Squeezed by four fingers, this lever drives the feed of a sealant gun and is needed 50,000 times a year. Taking its pivot as datum (x back, y up), a drive pin sits at (5.3, 11.3); both pins are 5.9 mm in diameter with 26 mm between their heads, and they pass through a frame that is up to 16.6 mm wide at the pivot. The lever swings 45° back until it straddles, without touching, the grip's front, which is up to 16 mm wide, is rounded over its first 6 mm and runs from (−3, −18) to (29, −102), and 300 N at its free end must put at least 3.3 kN on the drive pin throughout, in rain, dust and sealant.

The drive pin's arm is longest, 12.5 mm, when it stands upright. For 3.3 kN from 300 N there, the lever must be at least 137.5 mm long; I put its end at about 143 mm, which gives 3.4 kN.

The lever has to straddle the frame and be smooth in front for the fingers. A channel does both, and die-cast A380 makes it in one piece, with a slide for the hollow. The channel opens by 1.5° a side so that the slide can leave.

The cheeks are 26 mm apart outside, to suit the pins, and about 4 mm thick at the holes. The pivot pin carries the most, about 3,750 + 300 = 4,050 N, which gives 4,050 / (2 × 5.9 × 4.1) = 84 MPa of bearing pressure; the hole edges see more and may take a small set. Toward the end the lever narrows to 17 mm, where bending is low. The 6 mm holes are drilled after casting, and powder coating protects the surface.

The part in FreeCAD (millimetres):

```python
"""Trigger."""

from math import cos, radians, sin, tan

import FreeCAD as App
import Part
from FreeCAD import Vector

PIVOT, PIN_SPACING, PIN_LEAN = (47, -28.5), 12.5, 25
PIN_HOLE = 6
DRIVE_PIN = (PIVOT[0] + PIN_SPACING * sin(radians(PIN_LEAN)), PIVOT[1] + PIN_SPACING * cos(radians(PIN_LEAN)))
DRAFT = 2
TRIGGER_HALF, TRIGGER_TIP_HALF, TRIGGER_TAPER_Y, TRIGGER_TIP_Y = 13, 8.5, -35, -119
TRIGGER = [(2, 25.5, 7), (-20, -10, 22), (-52, -15), (-92, -100), (-80.5, TRIGGER_TIP_Y, 3), (-73, TRIGGER_TIP_Y, 6),
           (-54, -103, 45), (-34, -54, 120), (8.5, -3, 40), (18, 18, 7)]
TRIGGER_FRONT = [  # y, front, depth of the round
    (30, -50, 9), (12, -48, 9), (-4, -45.5, 9), (-14, -42, 9), (-22, -37.5, 11), (-30, -35.5, 14), (-39, -39, 15), (-50, -46.5, 15),
    (-62, -54, 15), (-73, -59.5, 14), (-83, -63, 11), (-92, -66.5, 6), (-104, -73.5, 5), (-116, -81, 5), (-126, -87.5, 5)]
TRIGGER_CHANNEL = [  # y, floor, depth of the round, half width
    (30, -32, 4, 8), (12, -32, 4, 8), (-4, -32, 4, 8.1), (-16, -32, 5, 8.2), (-28, -31, 8, 8.5), (-39, -34.5, 10, 8.5), (-50, -42, 10, 8.2),
    (-62, -49.5, 10, 7.4), (-73, -55, 9, 6.8), (-92, -62, 5, 5.8), (-104, -68.5, 4, 5.3), (-114, -69, 4, 5), (-126, -62, 4, 4.8)]


def outline(corners, z=0, inset=0):
    """A wire at z through counterclockwise corners (x, y) or (x, y, radius), moved inward by inset."""
    points = [Vector(corner[0], corner[1], z) for corner in corners]
    runs = []
    for i, (x, y, *radius) in enumerate(corners):
        back = (points[i - 1] - points[i]).normalize()
        ahead = (points[(i + 1) % len(points)] - points[i]).normalize()
        middle = (back + ahead).normalize()
        half_angle = back.getAngle(ahead) / 2
        turn = 1 if ahead.cross(back).z > 0 else -1  # -1 at an inside corner
        point = points[i] + middle * (turn * inset / sin(half_angle))
        if radius:
            r = radius[0] - turn * inset
            reach = r / tan(half_angle)
            runs.append((point + back * reach, point + middle * (r / sin(half_angle) - r), point + ahead * reach))
        else:
            runs.append((point,))
    edges = []
    for i, run in enumerate(runs):
        edges.append(Part.LineSegment(runs[i - 1][-1], run[0]).toShape())
        if len(run) == 3:
            edges.append(Part.Arc(*run).toShape())
    return Part.Wire(edges)


def drafted(corners, height, angle):
    """An outline, extruded up from z = 0; it narrows by a positive angle."""
    top = outline(corners, height, height * tan(radians(angle)))
    return Part.makeLoft([outline(corners), top], True, True)


def slab(corners, half, edge, taper):
    """An outline, drafted both ways from the parting. taper: (y where it starts to thin, y of the end, half width there)."""
    start, end, end_half = taper
    profile = [
        Vector(-200, 2 * start - end, 2 * half - end_half),
        Vector(-200, 2 * end - start, 2 * end_half - half),
        Vector(-200, 2 * end - start, 2 * half - end_half),
    ]
    above = Part.Face(Part.makePolygon(profile + profile[:1])).extrude(Vector(400, 0, 0))
    body = drafted(corners, half, DRAFT).cut(above)
    rim = [
        e for e in body.Edges
        if e.BoundBox.ZMin > half / 2 and abs(e.CenterOfMass.y - start) > 1e-3  # all but the crease between the flats
    ]
    body = body.makeFillet(edge, rim)
    return body.fuse(body.mirror(Vector(0, 0, 0), Vector(0, 0, 1)))


def bezier(points, y):
    """A Bezier edge with poles (x, z) in the plane at y."""
    curve = Part.BezierCurve()
    curve.setPoles([Vector(x, y, z) for x, z in points])
    return curve.toShape()


def lofted(rows, flare=0):
    """A smooth body through rows; its sides open toward the rear by flare degrees."""
    sections = []
    for y, front, rear, half, nose, tail in rows:
        wide = half + (rear - tail - front - nose) * tan(radians(flare))
        front_round = [(front, 0), (front + 0.03 * half, 0.6 * half), (front + 0.4 * nose, half), (front + nose, half)]
        rear_round = [(rear - tail, wide), (rear - 0.4 * tail, wide), (rear - 0.03 * wide, 0.6 * wide), (rear, 0)]
        sections.append(Part.Wire([
            bezier(front_round, y),
            Part.LineSegment(Vector(front + nose, y, half), Vector(rear - tail, y, wide)).toShape(),
            bezier(rear_round, y),
            bezier([(x, -z) for x, z in reversed(rear_round)], y),
            Part.LineSegment(Vector(rear - tail, y, -wide), Vector(front + nose, y, -half)).toShape(),
            bezier([(x, -z) for x, z in reversed(front_round)], y),
        ]))
    return Part.makeLoft(sections, True, False, False, 8)


def make_trigger_channel():
    return lofted([(y, floor, 40, half, nose, 2) for y, floor, nose, half in TRIGGER_CHANNEL], flare=1.5)


def make_trigger_casting():
    front = lofted([(y, front, 30, TRIGGER_HALF + 0.6 + min(y + 35, 0) / 23, nose, 2) for y, front, nose in TRIGGER_FRONT])
    return (
        slab(TRIGGER, TRIGGER_HALF, edge=1.2, taper=(TRIGGER_TAPER_Y, TRIGGER_TIP_Y, TRIGGER_TIP_HALF))
        .common(front)
        .cut(make_trigger_channel())
    )


pin_holes = [
    Part.makeCylinder(PIN_HOLE / 2, 4 * TRIGGER_HALF, Vector(x, y, -2 * TRIGGER_HALF))
    for x, y in [(0, 0), (DRIVE_PIN[0] - PIVOT[0], DRIVE_PIN[1] - PIVOT[1])]
]

result = make_trigger_casting().cut(pin_holes)
Part.show(result)
```
